End terminal of a row of AAA cells in a toy. One copy meets a cell's plus pip; the other carries the spring under a minus end.

From the bay's floor outward, and from its end wall toward the cell:

- Cell axis 5.35 mm from the floor; pip 3.7 mm across, spring 3.4 mm.
- Slot through the floor, against the end wall: 3.55 × 0.4 mm, 1.5 mm deep.
- A rib stands beside the plus pip, 3.1 mm from the cell's axis to its near face.
- In the end wall a groove 2 mm wide starts 7.8 mm from the floor and is 0.6 mm deep at 9.8.
- Cells are pushed in sideways, toward the floor, and must not catch.
- Spring force up to 3.7 N; current up to 1 A.
- A stranded lead is soldered on behind the floor.
- It must stay in when cells are changed, and resist rust.
- 200,000 a year.

At 1 A plain steel conducts well enough, so the contact is stamped from 0.3 mm DC01 strip and nickel-plated against rust. The strip passes the 0.4 mm slot.

A pad 7.8 mm long and 5.6 wide lies flat on the end wall, which carries the spring's force. It covers both the pip and the spring, and its edge stays 0.3 mm clear of the rib.

A cell sliding in would catch on a raw edge. The pad therefore runs on into a 1.6 mm wide lip, bent down 20 degrees into the groove, which leads the pip up on to it.

The tab is 3.4 mm wide and reaches 4.8 mm back through the floor. It is stamped with straight edges, which pass the 3.55 mm slot. Once it is through, its edges are spread behind the floor by 0.5 mm a side, to 4.4 mm, so it can't pull out. The model shows it fitted; `staked = False` gives the stamping. A 1.2 mm hole near its end takes the lead. Beside the hole 2.2 × 0.3 = 0.66 mm² of steel remains for the current.

The model, in FreeCAD:

```python
"""Cell contact."""

from math import cos, radians, sin

import FreeCAD as App
import Part
from FreeCAD import Vector

BAY_WALL = 1.5
STRIP, CONTACT_PAD, TAB_WIDTH, TAB_SPREAD, LUG_LENGTH, LUG_HOLE, LUG_HOLE_X = 0.3, (7.8, 5.6), 3.4, 0.5, 4.8, 1.2, -3.1
CELL_CONTACT = ([0], TAB_WIDTH, LUG_LENGTH)
LIP_WIDTH = 1.6
LIP_FLAT = 0.5
LIP_LENGTH = 1.6
RAMP = 20


def polar(r, angle, about=(0, 0)):
    return about[0] + r * cos(radians(angle)), about[1] + r * sin(radians(angle))


def prism(points, direction):
    return Part.Face(Part.makePolygon(points + points[:1])).extrude(direction)


def contact(pads, tab_width, tab_length, staked):
    """x runs out of the bay from its floor, z from the end wall toward the cell. The tab's edges are spread behind the floor"""
    length, width = CONTACT_PAD
    strip = Part.makeBox(tab_length, tab_width, STRIP, Vector(-tab_length, -tab_width / 2, 0))
    parts = [Part.makeBox(length, width, STRIP, Vector(0, y - width / 2, 0)) for y in pads]
    if staked:
        parts.append(prism([
            Vector(-BAY_WALL, -tab_width / 2 - TAB_SPREAD, 0),
            Vector(-BAY_WALL, tab_width / 2 + TAB_SPREAD, 0),
            Vector(-BAY_WALL - 0.8, tab_width / 2, 0),
            Vector(-BAY_WALL - 0.8, -tab_width / 2, 0),
        ], Vector(0, 0, STRIP)))
    strip = strip.multiFuse(parts)
    if len(pads) == 1:
        strip = strip.cut(Part.makeCylinder(LUG_HOLE / 2, STRIP + 2, Vector(LUG_HOLE_X, 0, -1)))

    knee, (run, drop), (skew, rise) = CONTACT_PAD[0] + LIP_FLAT, polar(LIP_LENGTH, -RAMP), polar(STRIP, 90 - RAMP)
    # the lip that leads the cell's pip up on to the pad
    profile = [
        (knee - 1, 0),
        (knee, 0),
        (knee + run, drop),
        (knee + run + skew, drop + rise),
        (knee + skew / 2, STRIP),
        (knee - 1, STRIP),
    ]
    lips = [prism([Vector(x, y - LIP_WIDTH / 2, z) for x, z in profile], Vector(0, LIP_WIDTH, 0)) for y in pads]
    return strip.multiFuse(lips).removeSplitter()


staked = True

result = contact(*CELL_CONTACT, staked)
Part.show(result)
```
